You are designing the lower half of a slide-in battery for a toy quadcopter, 200,000 a year. It must click home and come out by thumb. Datum: aircraft centre on the ground, y aft.

Bay: floor z 6.2, rails x ±14.95, front stop y −8.3; the rear face is flush with the tail, y 64.9 in the middle and 62.4 at the sides. A lid covers it from z 17.3 and is never reopened. The 1.2 mm bay floor has a window, x ±6.5, y 47.5 to 60.5, for catching and for the thumb.

Inside: a pouch cell 25 × 40 × 9 mm from y 5.9 aft, which may swell 1 mm and must be closed off from fingers; and a board 26.8 × 11.8 × 0.8 mm, centred at y −1.2, underside z 11.2. Its forward-facing sockets start at z 12: 11.5 mm wide at x −4.3, and 7.5 mm wide at x 7.4. The whole battery weighs 28 g.

The cell's height plus swelling needs 10 mm inside, so the floor can be only 1 mm thick. I make floor and walls 1 mm in ABS, injection moulded, 29.4 mm wide between the rails.

The latch is cut out of the floor: a tongue 16 mm wide and 12.5 mm long, ending at y 60. Its barb enters the window by 0.9 mm with an upright rear face, so pulling cannot cam it out. Pressing the tip 0.9 mm takes 3EI/L³ × 0.9 = about 4 N, at roughly 1% strain. Two small grooves give the thumb grip for drawing the battery back.

The slot round the tongue opens to the outside, so a partition behind the cell shuts the cell's room off from it.

The board lies on ledges at both sides, with stops behind it that take the push of the connector. Two notches in the front wall, open at the top, let the board drop in with its sockets on.

The part in CadQuery (millimetres):

```python
"""Battery tray."""

from math import hypot, radians, sqrt, tan
import cadquery as cq

WALL, THIN = 1.2, 1.0  # shells with their ribs, lids and the camera; arms, gear covers and the battery's tray
RIB_DRAFT = 0.6
SLIP = 0.15
BELLY = 5
FLOOR = BELLY + WALL
TAIL_PLAN = [(23.8, 60, 11), (0, 66.2, 40)]  # x, y, corner radius
PACK_W = 29.4
PACK_LOW = FLOOR + 0.1
PACK_TOP = 18.5
PACK_FRONT = -8.3
CELL_L = 40
CELL_Y = 5.9
PARTITION_Y = CELL_Y + CELL_L + 0.4  # it shuts the cell's room off from the latch's
LATCH_W = 16
LATCH_ROOT = 47.5
LATCH_TIP = 60
BARB_W = 11
BARB_L = 7
BARB_FLAT = 4
BARB_H = 1
PLUG_W = 11.5
PLUG_H = 5
PLUG_X = -4.3
BOARD_T = 0.8
BOARD_Z = 17
PLUG_LOW = BOARD_Z - PLUG_H
CHARGER_W = 26.8
CHARGER_L = 11.8
CHARGER_Z = PLUG_LOW - BOARD_T
CHARGER_Y = PACK_FRONT + THIN + 0.2 + CHARGER_L / 2
USB_X = 7.4
USB_W = 7.5


def rib(x0, x1, y0, y1, root, tip):
    """A drafted wall with these sizes at its free edge."""
    spread = 2 * abs(tip - root) * tan(radians(RIB_DRAFT))
    return (
        cq.Workplane("XY", origin=((x0 + x1) / 2, (y0 + y1) / 2, root))
        .rect(x1 - x0 + spread, y1 - y0 + spread)
        .extrude(tip - root, taper=RIB_DRAFT)
    )


def pack_outline(depth):
    """Its rear end is flush with the tail."""
    (x, y, _), (_, tip_y, tip_radius) = TAIL_PLAN
    fall = (tip_y - y) / x
    side, front = PACK_W / 2 - depth, PACK_FRONT + depth
    rear = tip_y - depth * hypot(1, fall)
    shoulder = rear - fall * side
    return (
        cq.Sketch()
        .polygon([(side, front), (side, shoulder), (0, rear), (-side, shoulder), (-side, front), (side, front)])
        .vertices("<X or >X")
        .fillet(2.2 - depth)
        .reset()
        .vertices(">Y")
        .fillet(tip_radius - depth)
        .reset()
    )


TRAY_TOP, PACK_FLOOR = PACK_TOP - WALL, PACK_LOW + THIN


def tray_form(depth):
    return (
        cq.Workplane("XY", origin=(0, 0, TRAY_TOP))
        .placeSketch(pack_outline(depth))
        .extrude(PACK_LOW + depth - TRAY_TOP, taper=RIB_DRAFT)
    )


floor, seat_x, seat_end = PACK_FLOOR - 0.4, CHARGER_W / 2 - 1, CHARGER_Y + CHARGER_L / 2 + 0.1

tray = tray_form(0).faces("<Z").edges().fillet(0.6).cut(tray_form(THIN))

# In the tray's front wall, for the battery's socket and the USB socket
for x, w in ((PLUG_X, PLUG_W), (USB_X, USB_W)):
    tray = tray.cut(
        rib(x - w / 2 - SLIP, x + w / 2 + SLIP, PACK_FRONT - 1, PACK_FRONT + THIN + 0.15, PACK_TOP, PLUG_LOW - SLIP)
    )

# The partition behind the cell, and the ledges and stops of the battery board
partition = rib(-PACK_W, PACK_W, PARTITION_Y, PARTITION_Y + THIN, floor, TRAY_TOP)
seats = rib(seat_x - 0.5, PACK_W, seat_end, seat_end + THIN - 0.1, floor, PLUG_LOW + 1)
for y in (CHARGER_Y - 4, CHARGER_Y + 2):
    seats = seats.union(rib(seat_x, PACK_W, y, y + THIN, floor, CHARGER_Z))
seats = seats.mirror("YZ", union=True)
tray = tray.union(partition.union(seats).intersect(tray_form(THIN / 2)))

latch_slot = (
    cq.Workplane("XY", origin=(0, 0, PACK_LOW))
    .polyline([
        (LATCH_W / 2, LATCH_ROOT),
        (LATCH_W / 2 + WALL, LATCH_ROOT),
        (LATCH_W / 2 + WALL, LATCH_TIP + WALL),
        (-LATCH_W / 2 - WALL, LATCH_TIP + WALL),
        (-LATCH_W / 2 - WALL, LATCH_ROOT),
        (-LATCH_W / 2, LATCH_ROOT),
        (-LATCH_W / 2, LATCH_TIP),
        (LATCH_W / 2, LATCH_TIP),
    ])
    .close()
    .extrude(THIN)
)

barb = (
    cq.Workplane("YZ")
    .polyline([
        (LATCH_TIP - BARB_L, PACK_LOW),
        (LATCH_TIP - BARB_FLAT, PACK_LOW - BARB_H),
        (LATCH_TIP, PACK_LOW - BARB_H),
        (LATCH_TIP, PACK_LOW),
    ])
    .close()
    .extrude(BARB_W / 2, both=True)
)
grooves = (
    cq.Workplane("YZ")
    .pushPoints([(LATCH_TIP - BARB_FLAT * k / 3, PACK_LOW - BARB_H) for k in (1, 2)])
    .polygon(4, 0.5 * sqrt(2))
    .extrude(BARB_W, both=True)
)

result = tray.cut(latch_slot).union(barb.cut(grooves))
```
